- Carries a microplate out through a door and over vertical light beams.
- Datum: the plate's front left bottom corner; x right, y rear, z up, in mm.
- Plate: 85.48 x 127.76. Outer wells, 3.6 wide, are centred 8.99 from the sides and 12.13 from the ends. Fingers grip its long sides.
- Supporting arm: top at z = -3, from x = 17 to 83. M3 threads at (22.6, 145.3), (50.6, 139.3), (76.6, 139.3); 3 mm dowels, 4 proud, at (31.6, 145.3), (66.6, 145.3).
- Clamping lever: M3 pivot screw at (84.6, 145.3), seat at z = 7. Its finger pushes the plate's rear right corner.
- Doorway: x = -8.4 to 96.1, z = -10.5 to 24.5. The carrier pushes the door open; it then lies level at z = -9.5 and resists with 6 N.
- A hand may lean on the front left corner with 50 N.
- 50 °C; water and ethanol; 600 a year.

The nest must place the plate, leave every well open from below and bear a leaning hand. It is milled from 6061-T6, so nest, pivot and the round dowel hole share one set-up, and anodised black against stray light.

The nest is 86.2 x 128.4 mm, which leaves about 0.7 mm for the plate to drop in. The rim has a 0.8 mm lead-in, and the corners are relieved because a cutter can't leave them square. A 76 x 115 mm window clears the outer wells by at least 1.4 mm and leaves ledges under the skirt. For 89 mm along both sides the walls are cut down for fingers; two low nubs remain on the left.

Two runners reach down to the open door's level and hold it down. They also stiffen the frame: the left rail, 5.4 x 9.5 mm, sees 50 x 112 / 81 = 69 MPa if it bears the hand alone, against a yield near 275.

One dowel hole is round and the other a slot, so the dowels' spacing may vary.

The model, in CadQuery:

```python
"""Carrier, in the whole instrument's coordinates: the brief's datum lies at (-80.6, -121.3, 146.5), and the axes point the same way."""

import cadquery as cq

M3_FREE = 3.4
DOWEL_SLIP = 3.02
DOWEL_SLOT_L = 4.5
DOWEL_SLOT_DEPTH = 5


def pair(middle, span):
    return middle - span / 2, middle + span / 2


NEST_X, NEST_FRONT, NEST_W, NEST_L = -37.5, -121.3, 86.2, 128.4
CARRIER_X, CARRIER_Y = (-82.6, 14), (-124, 32)
RUNNER_Z, UNDER_Z, LEDGE_Z, RIM_Z, RUNNERS_X = 137, 143.5, 146.5, 153.5, (-77.2, 4)
GRIP_Y, NUBS_Y, NOSE_Y, NOSE_Z, LEAD_IN = (-101, -12), ((-92, -76), (-60, -54)), -127, 154.5, 0.8
NUB_Z, LOCK_HOLE, LOCK_D, LOCK_DEPTH = LEDGE_Z + 3, (-79.9, CARRIER_Y[0], 140.3), 2.5, 6
ARM_SCREWS = [(-58, 24), (-30, 18), (-4, 18)]
PLATE_L = 127.76
PLATE_Y = NEST_FRONT + PLATE_L / 2
PIVOT = (4, 24)
PIVOT_DEPTH = 7
FINGER_ROOM = ((-1.5, 12), (0.5, 13.5))


def block(xs, ys, zs, r=0):
    size = xs[1] - xs[0], ys[1] - ys[0], zs[1] - zs[0]
    body = cq.Workplane("XY").box(*size, centered=False).translate((xs[0], ys[0], zs[0]))
    return body.edges("|Z").fillet(r) if r else body


def dowel_slot(first, second):
    """The second dowel of a pair stands in a slot that points at the first, so that their distance may scatter."""
    plane = cq.Plane(origin=second, xDir=second - first, normal=(0, 0, 1))
    return cq.Workplane(plane).slot2D(DOWEL_SLOT_L, DOWEL_SLIP).extrude(DOWEL_SLOT_DEPTH)


CARRIER_PINS = [cq.Vector(x, 24, UNDER_Z) for x in (-49, -14)]

nest_x, nest_y = pair(NEST_X, NEST_W), (NEST_FRONT, NEST_FRONT + NEST_L)
nest_middle = sum(nest_y) / 2
wide = CARRIER_X[0] - 5, CARRIER_X[1] + 5
full_z, pocket_z = (RUNNER_Z, NOSE_Z), (LEDGE_Z, LEDGE_Z + 10)

carrier = (
    block(CARRIER_X, CARRIER_Y, full_z)
    .union(block((RUNNERS_X[1], CARRIER_X[1]), (NOSE_Y, 0), full_z))
    .edges(cq.selectors.NearestToPointSelector((RUNNERS_X[1], CARRIER_Y[0], sum(full_z) / 2)))
    .fillet(2.5)
    .cut(block(pair(NEST_X, 76), pair(PLATE_Y, 115), full_z, 6.5))
)

# all but the raised corner block
top_z = RIM_Z, RIM_Z + 5
carrier = carrier.cut(
    block(wide, (NOSE_Y - 5, 40), top_z).cut(
        block((RUNNERS_X[1] - 2.5, 20), (NOSE_Y - 5, GRIP_Y[0]), top_z)
    )
)

corners = (
    cq.Workplane("XY", origin=(NEST_X, nest_middle, LEDGE_Z))
    .rarray(NEST_W - 3.4, NEST_L - 3.4, 2, 2)
    .circle(2.5)
    .extrude(10)
)
carrier = (
    carrier.cut(block(nest_x, nest_y, pocket_z).union(corners))
    .cut(block(wide, GRIP_Y, pocket_z))
    .cut(block(*FINGER_ROOM, pocket_z, 2.5))
)
for ys in NUBS_Y:
    carrier = carrier.union(block((CARRIER_X[0], nest_x[0]), ys, (LEDGE_Z, NUB_Z)))

lead_in = (
    cq.Workplane("XY", origin=(NEST_X, nest_middle, RIM_Z - LEAD_IN))
    .placeSketch(cq.Sketch().rect(NEST_W, NEST_L).vertices().fillet(2))
    .extrude(2, taper=-45)
)
carrier = carrier.cut(lead_in).cut(block(RUNNERS_X, (NOSE_Y, 40), (RUNNER_Z, UNDER_Z)))

rim = cq.Workplane("XY", origin=(0, 0, RIM_Z))
carrier = (
    carrier.cut(rim.pushPoints(ARM_SCREWS).circle(M3_FREE / 2).extrude(-10))
    .cut(rim.pushPoints([PIVOT]).circle(3 / 2).extrude(-PIVOT_DEPTH))
    .cut(cq.Workplane("XY", origin=CARRIER_PINS[0]).circle(DOWEL_SLIP / 2).extrude(RIM_Z - UNDER_Z))
    .cut(dowel_slot(*CARRIER_PINS))
    .cut(cq.Workplane("XZ", origin=LOCK_HOLE).circle(LOCK_D / 2).extrude(-LOCK_DEPTH))
)

result = carrier
```
